Eight lines rise from a robot's base into its turret through a cast slot, and wet grit must not follow them down. The slot has round ends. Halfway through the 14 mm floor it measures about 41.3 × 103.3 mm, and its walls keep their casting skin.

Along the slot's long centreline, measured from its middle, the lines are: 12 mm at +41 and +25.5, 6 mm at +13 and +3.5, 11 mm at −8.5, 8 mm at −21.5, 7 mm at −32.5 and 9.5 mm at −44. Most carry plugs far larger than themselves, already fitted when the seal goes in. Nothing moves here, but there is oil and grease about.

Two identical pieces, one on the other, close each slot: 3,000 a year.

The plugs rule out threading, so the piece has to open round the lines. One 0.6 mm slit runs in from the end by the 9.5 mm line, through every hole, and stops in the last 12 mm hole. The 6 mm of rubber beyond it works as the hinge.

NBR stands the oil. The piece is 6 mm thick, so two fill 12 of the floor's 14 mm, and a water jet cuts 6 mm squarer than 12. A steel-rule die won't do: one blade parts the rubber but takes none out, and two blades, each about 0.7 mm thick, can't stand 0.6 mm apart to cut the slit.

The outline is 44 × 106 mm, about 2.7 mm over the slot each way. Pushed in, the rubber is squeezed, the slit shuts and the holes close on their lines. That squeeze also takes up the rough cast wall and holds the piece without screws. The holes are as high as their lines and wider by the slit, so they come round when it closes. At least 3.2 mm of rubber stays between neighbours.

The model, in CadQuery:

```python
"""Cable bung."""

import cadquery as cq

CABLE_SLOT_WIDTH, CABLE_SLOT_V = 42, 31  # passes a motor's plug

# Diameter and y of each riser
RISERS = {"swing power": (12, 41), "shoulder power": (12, 25.5), "swing encoder": (6, 13), "shoulder encoder": (6, 3.5),
          "power": (11, -8.5), "encoders": (8, -21.5), "user": (7, -32.5), "air": (9.5, -44)}
BUNG = 12
BUNG_SLIT = 0.6
BUNG_R = CABLE_SLOT_WIDTH / 2 + 1
BUNG_END = CABLE_SLOT_V + BUNG_R
THICKNESS = BUNG / 2

piece = (
    cq.Workplane("XY")
    .rect(2 * BUNG_R, 2 * BUNG_END)
    .extrude(THICKNESS)
    .edges("|Z")
    .fillet(BUNG_R - 1)
)

# Each riser's hole is split by the slit, so its halves stand apart by the slit's width
for d, y in RISERS.values():
    hole = cq.Workplane("XY").center(0, y).slot2D(d + BUNG_SLIT, d).extrude(THICKNESS)
    piece = piece.cut(hole)

# The slit runs from the lower end up into the top hole
slit_top = RISERS["swing power"][1]
slit = (
    cq.Workplane("XY")
    .center(0, (slit_top - BUNG_END) / 2)
    .rect(BUNG_SLIT, slit_top + BUNG_END)
    .extrude(THICKNESS)
)

result = piece.cut(slit)
```
